Each of the three corners of a six-axis test rig stands on concrete through a steel foot. We need a mat under the foot to stop it creeping and scraping, and to even out a rough floor.

Take the middle of the foot's inner edge as datum, x pointing outward. The foot is 400 mm long. It is 460 mm wide up to x = 261 and then narrows evenly to 300 mm. Two M16 floor anchors pass through at x = 362, 84 mm either side of the centreline. The foot presses down with up to 12 kN. The floor gets wet, and some oil and fuel may reach it. Nothing limits the mat's outline. Thirty are needed a year.

The mat must grip, give a little and survive oil, so it is NBR rubber. At thirty a year it is laser cut from sheet and needs no die.

A plain rectangle of 485 × 390 mm is enough. It stands out 35 mm beyond the foot's inner edge and 50 mm beyond its nose, and the foot's widest part overhangs it by 35 mm a side. About 150,000 mm² of foot rests on it, so 12 kN gives only 0.08 MPa. The rubber hardly squeezes, and 3 mm takes up the roughness of the concrete without letting the rig rock.

Two 20 mm holes at the anchor positions leave 2 mm round each M16 anchor.

The model, in build123d:

```python
"""Floor mat. x = 0 is the middle of the mat's own inner edge, 35 mm inside the foot's; z = 0 is the floor. MAT_R and FOOT_R count from the rig's centre."""

from build123d import *

MAT_T, MAT_R, MAT_W = 3, (880, 1365), 390
FOOT_R = (915, 1315)
ANCHOR_SLOT_W, ANCHOR_SLOT_L, ANCHOR_S = 20, 58, 84
ANCHOR_R = FOOT_R[1] - ANCHOR_SLOT_L + ANCHOR_SLOT_W

with BuildPart() as mat:
    Box(MAT_R[1] - MAT_R[0], MAT_W, MAT_T, align=(Align.MIN, Align.CENTER, Align.MIN))
    with Locations(*[(ANCHOR_R - MAT_R[0], s) for s in (-ANCHOR_S, ANCHOR_S)]):
        Hole(ANCHOR_SLOT_W / 2)  # for the anchors

result = mat.part
```
